Design the housing that joins a drone's motor to the end of its arm. Datum: where the tube's axis meets the upright motor axis; x outward.

- Tube 30 ±0.1 mm, 27 mm bore, ending at x = −19. It must come off for repair. A 3.6 mm hole in its side at x = −29, on the −y side, is there to fix the rotation.
- Motor base, 92 mm across, at z = 22: four M4 threads on a 35 mm circle, at 45° to x, screwed from below. On its axis the shaft screw, with a 15 mm head, turns 1 mm above this face and must stay within reach from below.
- Three 4 mm leads come through the tube and rise side by side at x = 18.5, through a silicone bush of 18 × 10 × 2 mm that needs a fifth of squeeze.
- A flat cover closes the underside at z = −27 and carries a nozzle on the motor's axis. Its nut and stud need 8 mm of height inside. M3 screws hold it at x = −24, y = ±20, and at x = 32, y = 0.

Thrust 120 N upward, torque 4.5 N m. Spray all round. 1,200 a year.

The pod is a hollow box with a tube clamp on one end. Seat and motor face must be parallel to each other, so I mill both in one piece of 6061-T6.

It measures 76 × 52 × 49 mm and stays within the motor's base at the front. The room is open below for leads, nut and M4 screws, under a 3.5 mm roof and between 2.5 mm side walls. Thrust puts only 30 N on each motor screw.

The tube enters a 30.15 mm seat, 21 mm deep, and stops on a 2 mm shoulder, which sets the rotor's radius. A 24 mm way through the shoulder lets the leads pass. Below, the seat is slit 2.5 mm wide and closed by an M4 screw. An M5 thread in the side takes a dog-point screw, which enters the tube's hole and keeps the motor upright even if the clamp slips.

The roof has a slot for the leads. A recess 1.6 mm deep round it lets the motor squeeze the 2 mm bush by a fifth.

The part in OpenSCAD (millimetres):

```openscad
// Motor pod. Origin where the tube's axis meets the motor's.

$fn = 96;
eps = 0.01;

M4_CLEAR = 4.5;
PITCH = 0.5;  // M3
LEAD_IN = 0.5;
TAP_DEPTH = 8;  // blind holes M3
SLIT = 2.5;
ARM_ANGLES = [45, 135, 225, 315];
POD_SEAT = 30.15;
POD_BACK = 40;
POD_FRONT = 36;
POD_HALF = 26;
POD_NOSE = 25;
POD_TOP = 22;
POD_BOTTOM = 27;
POD_ROOF = 3.5;
POD_SOCKET = 21;
POD_WALL = 2.5;
POD_ROOM_FRONT = 28;
POD_ROOM_FILLET = 6.5;
POD_ROOM_NOSE = 20;
// the tube's stop, and the way through it, which meets the slit
POD_SHOULDER = 2;
POD_WAY = 24;
POD_WAY_Z = -2.8;
POD_LUG_L = 11;
POD_LUG_HALF = 10;
POD_LUG_Z = 16;
POD_SCREW = [-34.5, -21.5];
DOG_X = -29;
DOG_THREAD = 5;
COVER_SCREWS = [[-24, 20], [-24, -20], [32, 0]];
POD_EYE = 16;
PHASE_SLOT = [18.5, 15, 7];  // the slot's place, length and width
BUSH = [18, 10];
BUSH_SEAT = 1.6;
MOTOR_PCD = 35;

room_back = POD_BACK - POD_SOCKET - POD_SHOULDER;

// A blind tapped hole, with the tap drill three pitches deeper.
module tap_blind(d, depth, pitch) {
    translate([0, 0, -eps]) {
        cylinder(d = d, h = depth + eps);
        cylinder(d = d - pitch, h = depth + 3 * pitch + eps);
    }
}

module pod_outline(back, front, half, back_radius, nose_radius) {
    hull()
        for (side = [-1, 1]) {
            translate([front - nose_radius, side * (half - nose_radius)])
                circle(nose_radius);
            translate([-back + back_radius, side * (half - back_radius)])
                circle(back_radius);
        }
}

module pod_room() {
    pod_outline(room_back, POD_ROOM_FRONT, POD_HALF - POD_WALL,
                POD_ROOM_FILLET, POD_ROOM_NOSE);
}

// A slot along y, by its overall size.
module slot(length, width) {
    hull()
        for (side = [-1, 1])
            translate([0, side * (length - width) / 2])
                circle(d = width);
}

// The tube's socket, with its lead-in, and the way into the room.
module socket() {
    translate([-POD_BACK, 0, 0])
        rotate([0, 90, 0]) {
            translate([0, 0, -eps])
                cylinder(d = POD_SEAT, h = POD_SOCKET + eps);
            translate([0, 0, -eps])
                cylinder(r1 = POD_SEAT / 2 + LEAD_IN + eps,
                         r2 = POD_SEAT / 2 - 0.1,
                         h = LEAD_IN + 0.1 + eps);
        }
    translate([-POD_BACK - eps, 0, POD_WAY_Z])
        rotate([0, 90, 0])
            cylinder(d = POD_WAY, h = POD_BACK + eps);
}

difference() {
    translate([0, 0, -POD_BOTTOM])
        linear_extrude(POD_BOTTOM + POD_TOP)
            pod_outline(POD_BACK, POD_FRONT, POD_HALF, 3, POD_NOSE);

    translate([0, 0, -POD_BOTTOM - eps])
        linear_extrude(POD_BOTTOM + POD_TOP - POD_ROOF + eps)
            pod_room();

    // leaves the clamp's lug
    translate([0, 0, -POD_BOTTOM - eps])
        linear_extrude(POD_BOTTOM - POD_LUG_Z + eps)
            for (side = [-1, 1])
                translate([-POD_BACK, side * POD_HALF])
                    offset(r = 1.8)
                        square([2 * POD_LUG_L - 3.6,
                                2 * (POD_HALF - POD_LUG_HALF) - 3.6], center = true);

    socket();

    translate([DOG_X, 0, 0])
        rotate([90, 0, 0])
            cylinder(d = DOG_THREAD, h = POD_HALF + eps);

    translate([-POD_BACK - eps, -SLIT / 2, -POD_BOTTOM - eps])
        cube([POD_BACK - room_back + 2 * eps, SLIT, POD_BOTTOM + eps]);

    translate([POD_SCREW[0], 0, POD_SCREW[1]]) {
        rotate([90, 0, 0])
            cylinder(d = M4_CLEAR, h = POD_HALF + eps);
        rotate([-90, 0, 0])
            cylinder(d = 4, h = POD_HALF + eps);
    }

    for (p = COVER_SCREWS)
        translate([p[0], p[1], -POD_BOTTOM])
            tap_blind(3, TAP_DEPTH, PITCH);

    translate([0, 0, POD_TOP - POD_ROOF - eps])
        linear_extrude(POD_ROOF + 2 * eps) {
            circle(d = POD_EYE);  // clears the motor's shaft screw
            for (a = ARM_ANGLES)
                rotate(a)
                    translate([MOTOR_PCD / 2, 0])
                        circle(d = M4_CLEAR);
            translate([PHASE_SLOT[0], 0])
                slot(PHASE_SLOT[1], PHASE_SLOT[2]);
        }

    translate([PHASE_SLOT[0], 0, POD_TOP - BUSH_SEAT])
        linear_extrude(BUSH_SEAT + eps)
            slot(BUSH[0] + 0.4, BUSH[1] + 0.4);
}
```
